End stop for the outward stroke of an air cylinder, 3,000 a year. Distances run from the floor of its recess, positive toward the piston.
- Recess: 41 mm bore, 3.5 deep, widened to 42 mm over the first 2 mm. The floor is open inside 33 mm.
- A loose seal ring, 32.8 mm outside and 24 inside, lies behind that opening and must not come out.
- A 20 mm rod passes through the middle, with supply air round it.
- The piston's flat face must meet the stop at 5, and must not reach the metal at 3.5.
- Air must spread over the piston's face while it rests here. It must also reach a 2 mm hole in the floor, 18.4 mm from the axis, at whatever angle the part is fitted.
- Worst blow: 3 J with 1,963 N of air behind it.
- 0 to 60 °C, light grease.

The stop has 1.5 mm in which to absorb 3 J, so it must be stiff and still elastic: TPU of 95 Shore A, injection moulded. At an estimated 7 kN/mm it gives 0.3 mm under the air alone and about 1.3 mm in the blow. That stays short of metal contact, but has to be tested, above all when hot.

The ring is 5 mm high and 40.9 mm across. A 41.9 mm bead snaps into the wider part of the recess, so no fastener is needed. The 29 mm bore clears rod and air and still covers the rim of the seal ring behind.

Six gaps, 4 mm wide and 1.2 mm deep, divide the face into pads and let air across the piston. A 1.6 mm hole in each gap leads to a circular duct in the back, at 18.5 mm radius. The duct meets the floor's hole at any angle. It is only 1 mm wide, so the back bears on both sides of it.

CAD program (FreeCAD, mm):

```python
"""Bumper."""

import FreeCAD as App
import Part
from FreeCAD import Vector

STROKE = 100
BODY_L = 106 + STROKE  # ISO 15552 l8
CAP_L = 29.5
EDGE = 0.3  # broken edge
FRONT_SPIGOT_L = 7
BUMPER_BORE_D, BUMPER_BORE_L, BUMPER_GROOVE_D, BUMPER_GROOVE_W = 41, 3.5, 42, 2  # the recess: bore and depth, then diameter and length of its wider part
FRONT_END = CAP_L + FRONT_SPIGOT_L
BUMPER_X = FRONT_END - BUMPER_BORE_L
REAR_X = BODY_L - CAP_L
REAR_SPIGOT_L = 8.5
PISTON_L = 30
PISTON_X = REAR_X - REAR_SPIGOT_L - PISTON_L
BUMPER_ID, BUMPER_T, BUMPER_PLAY, BUMPER_DRAFT = 29, 3.8, 0.1, 0.1  # polyurethane, 95 Shore A, 7 kN/mm: of its 1.5 mm it gives 0.3 at 10 bar and 1.3 in a blow of 3 J
BUMPER_H = PISTON_X - STROKE - BUMPER_X
BUMPER_PADS, BUMPER_GAP_W, BUMPER_HOLE_D = 6, 4, 1.6  # air passes between the pads
BUMPER_DUCT_R, BUMPER_DUCT_W, BUMPER_DUCT_DEPTH = 18.5, 1, 0.6  # joins the bleed hole to the gaps, however the bumper is turned; the back bears on both sides of it
BUMPER_BEAD_AT = 1  # where the bead's lead-in ends

X_AXIS = Vector(1, 0, 0)


def half_section(points):
    """A closed face through the points, to be revolved."""
    corners = [Vector(x, y, 0) for x, y in points]
    return Part.Face(Part.makePolygon(corners + corners[:1]))


inside, outside, bead = BUMPER_ID / 2, (BUMPER_BORE_D - BUMPER_PLAY) / 2, (BUMPER_GROOVE_D - BUMPER_PLAY) / 2
duct = BUMPER_DUCT_W / 2
bead_end = BUMPER_GROOVE_W - BUMPER_PLAY
bumper = half_section([
    (0, inside + BUMPER_DRAFT), (0, BUMPER_DUCT_R - duct), (BUMPER_DUCT_DEPTH, BUMPER_DUCT_R - duct), (BUMPER_DUCT_DEPTH, BUMPER_DUCT_R + duct), (0, BUMPER_DUCT_R + duct),
    (0, outside - BUMPER_PLAY), (BUMPER_BEAD_AT, bead), (bead_end, bead), (bead_end, outside), (BUMPER_H - EDGE, outside - BUMPER_DRAFT),
    (BUMPER_H, outside - BUMPER_DRAFT - EDGE), (BUMPER_H, inside + BUMPER_DRAFT + EDGE), (BUMPER_H - EDGE, inside + BUMPER_DRAFT), (BUMPER_BEAD_AT, inside)]).revolve(Vector(0, 0, 0), X_AXIS, 360)

gap = Part.makeBox(BUMPER_H, BUMPER_ID / 2, BUMPER_GAP_W, Vector(BUMPER_T, BUMPER_DUCT_R - BUMPER_ID / 4, -BUMPER_GAP_W / 2))
hole = Part.makeCylinder(BUMPER_HOLE_D / 2, BUMPER_H, Vector(0, BUMPER_DUCT_R, 0), X_AXIS)
angles = [90 + i * 360 / BUMPER_PADS for i in range(BUMPER_PADS)]
for tool in (gap, hole):
    bumper = bumper.cut([tool.rotated(Vector(0, 0, 0), X_AXIS, angle) for angle in angles])

result = bumper.removeSplitter()
Part.show(result)
```
